The shin of a humanoid robot needs a bone between knee and ankle. The knee's axis is x at z = 0, and the shin hangs along −z.

- Knee bracket: a flat pad, 30 wide, at x = −15 from z −41 to −105. Two bolts with 6 mm shoulders and 10 mm heads, at z −52 and −92, go in along x. Their heads bear on a separate bar, 25 × 8, inside the bone.
- Ankle block: a plug 26.6 mm square enters from z −423 to −390. M5 bolts along x at z −414 and −398.
- Shin covers: bosses meet the bone at y ±15, z −135 and −385. Sleeves 7 mm across join them through it.
- The knee gives up to 37 N m about x.
- The same piece should serve both legs. Ten a year, and as light as is practical.

A plug at one end, a clamping bar at the other and flat faces all round call for a square tube. I take 30 × 1.5 in aluminium 6063-T6, sawn to 382 mm and drilled in a jig. It weighs about 0.18 kg, and the 27 mm bore leaves the plug 0.2 a side.

Bending is no problem: at the sleeve holes 37,000 × 15 / 18,700 = 30 MPa.

The knee bolts decide more. They stand 40 mm apart, so each takes 37 / 0.04 = 925 N. On one 1.5 mm wall that is 103 MPa, if the clamping does nothing. Their holes are therefore drilled undersize and reamed to 6.03 in the jig, close to the shoulder, so that the joint has hardly any play. Holes of 11 mm in the opposite wall let the bolt heads in.

The sleeves get 7.4 mm holes. Turned half round about its length, the tube fits the other leg.

The part in FreeCAD (millimetres):

```python
"""Shin spar."""

import FreeCAD as App
import Part
from FreeCAD import Vector

SHIN = 500
SLEEVE_HOLE = 7.4
CLEAR = {2: 2.4, 2.2: 2.5, 2.5: 2.9, 2.9: 3.3, 3: 3.4, 3.5: 3.9, 4: 4.5, 4.2: 4.6, 5: 5.5}
SHIN_SPAR_SCREWS = [(0, -135), (0, -385)]
SPAR = 30
SHIN_WALL = 1.5
SPAR_START = 41
SPAR_BOLTS = (9, 25)
BRACKET_SCREWS = [(0, -52), (0, -92)]
BRACKET_BORE = 6.03
ANKLE_TOP = 77


def spar(end, wall, across, through):
    """A square tube that hangs from its joint; holes are (z, d, sides) across x, and at heights through y."""
    bore = SPAR - 2 * wall
    tube = Part.makeBox(SPAR, SPAR, -SPAR_START - end, Vector(-SPAR / 2, -SPAR / 2, end))
    holes = [Part.makeBox(bore, bore, -end, Vector(-bore / 2, -bore / 2, end))]
    for z, d, sides in across:
        for side in sides:
            holes.append(Part.makeCylinder(d / 2, SPAR, Vector(0, 0, z), Vector(side, 0, 0)))
    for x, z in through:
        holes.append(Part.makeCylinder(SLEEVE_HOLE / 2, 2 * SPAR, Vector(x, -SPAR, z), Vector(0, 1, 0)))
    for hole in holes:
        tube = tube.cut(hole)
    return tube.removeSplitter()


SHIN_SPAR = (ANKLE_TOP - SHIN, SHIN_WALL, [*[(ANKLE_TOP + b - SHIN, CLEAR[5], (1, -1)) for b in SPAR_BOLTS], *[(z, d, (s,)) for _, z in BRACKET_SCREWS for d, s in ((BRACKET_BORE, -1), (11, 1))]], SHIN_SPAR_SCREWS)


result = spar(*SHIN_SPAR)
Part.show(result)
```
